- Carries a 200 W servo motor inside a robot's forearm and lets its toothed belt be tightened. Positions are from the motor's axis, along the belt and across it.
- Motor: 60 mm square, with a 50 mm pilot 3 mm high and four M4 screws on a 70 mm circle. The screws come from the motor's side.
- Forearm: a milled pocket from −53 to 65 mm along the belt and 65 mm wide. Four M4 threads lie at −41 and 53, 22 mm to each side.
- The belt needs 2.5 mm of adjustment either way. Its working pull is about 40 N.
- Two per robot, 800 a year.

The belt pulls with only 40 N, so threads set the thickness, not bending. In 4 mm of S235 an M4 screw finds nearly six turns, and the motor's 3 mm pilot stays within the plate.

The outline is 112 × 64 mm. With 2.5 mm of travel each way it sweeps 117 mm of the 118 mm pocket, whose sides keep it roughly square to the belt. Four slots, 4.5 mm wide and with 5 mm between end centres, lie over the forearm's threads. The fitter slides the plate until the belt is tight and locks it there, so no tensioning roller is needed.

The pilot hole is 50.3 mm, cut by laser in the same pass as outline and slots. A little play is harmless here, because the belt is adjusted afterwards. The four motor threads are drilled and tapped in a jig, and the plate is zinc plated.

The part in OpenSCAD (millimetres):

```openscad
// Wrist motor plate.

$fn = 96;

M4_CLEAR = 4.5;

// 200 W, J5 and J6
SMALL_MOTOR_PILOT = 50;
// a bolt circle
SMALL_MOTOR_BOLTS_PCD = 70;
SMALL_MOTOR_BOLTS_N = 4;
SMALL_MOTOR_BOLTS_M = 4;
SMALL_MOTOR_BOLTS_START = 45;

PLATE_STEEL = 4;
MOTOR_PLATE = [-50, 62];
MOTOR_PLATE_W = 64;
MOTOR_PLATE_R = 6;
SLOT_TRAVEL = 5;
MOTOR_PLATE_SCREWS = [for (x = [-41, 53], z = [-22, 22]) [x, z]];
SLOT_W = M4_CLEAR;


// The places of a bolt circle.
module spots(pcd, n, start) {
    for (k = [0 : n - 1])
        rotate(start + k * 360 / n)
            translate([pcd / 2, 0])
                children();
}

module slot(travel, w) {
    hull()
        for (x = [-travel / 2, travel / 2])
            translate([x, 0])
                circle(d = w);
}

module wrist_motor_flat() {
    difference() {
        translate([(MOTOR_PLATE[0] + MOTOR_PLATE[1]) / 2, 0])
            offset(r = MOTOR_PLATE_R)
                square([MOTOR_PLATE[1] - MOTOR_PLATE[0] - 2 * MOTOR_PLATE_R,
                        MOTOR_PLATE_W - 2 * MOTOR_PLATE_R], center = true);
        circle(r = SMALL_MOTOR_PILOT / 2 + 0.15);
        for (p = MOTOR_PLATE_SCREWS)
            translate(p)
                slot(SLOT_TRAVEL, SLOT_W);
        // Tapped holes
        spots(SMALL_MOTOR_BOLTS_PCD, SMALL_MOTOR_BOLTS_N, SMALL_MOTOR_BOLTS_START)
            circle(d = SMALL_MOTOR_BOLTS_M);
    }
}

linear_extrude(height = PLATE_STEEL)
    wrist_motor_flat();
```
